A stack of mild steel vapour jets stands loose on the boiler floor of a vacuum pump. One central part must hold it down and also carry a water-cooled cap above it.

Heights are from the boiler floor.
- Floor: a 12.2 mm hole, 8 deep.
- Stack's top plate: 2 thick, 12.5 hole, underside at 796. An M12 nut below it stops 0.3 short; a washer and nut above spring the plate down to it, for about 200 N.
- Cooled cap: 2 thick, 15 hole, underside at 839, with a washer and M12 nut on top that end at 855. It is lowered on and may arrive 4 off centre.
- The stack runs near 230 °C and must stay clamped.
- Air let in suddenly tries to lift the stack. That force is unknown, so state what the part holds.
- 60 a year.

What decides the material is growth. Over the 796 between floor and top plate, stainless would grow 5 × 10⁻⁶ × 796 × 205 = 0.8 mm more than the mild steel stack. The plate is sprung by only 0.3, so the clamp would go slack when hot. S235 grows with the stack.

It is a straight 12 rod, 870 long: 8 in the floor's hole, where it is welded, and 862 above. It is sawn from 12 bar, then chamfered at both ends and threaded at one on a lathe, with the rest of its length inside the spindle.

An M12 thread has 84 mm² of stress area, so the rod yields at 84 × 235 = 19.8 kN cold, and at roughly three quarters of that, 15 kN, near 230 °C. The 200 N clamp is little over a hundredth of that, and the rest is there for a rush of air.

One thread, 80 long, serves all three nuts. It starts at 782, just under the lowest nut. The tip is chamfered by 3 to 6 across, so the cap's 15 hole finds it from (15 − 6) ÷ 2 = 4.5 aside.

The part in CadQuery (millimetres):

```python
"""Tie rod, upright; z = 0 is its foot, 8 below the boiler floor."""

import cadquery as cq

ROD_D = 12
ROD_L = 870
ROD_POINT = 3

result = (
    cq.Workplane("XY")
    .circle(ROD_D / 2)
    .extrude(ROD_L)
    .faces("<Z or >Z")
    .edges()
    .chamfer(ROD_POINT)
)
```
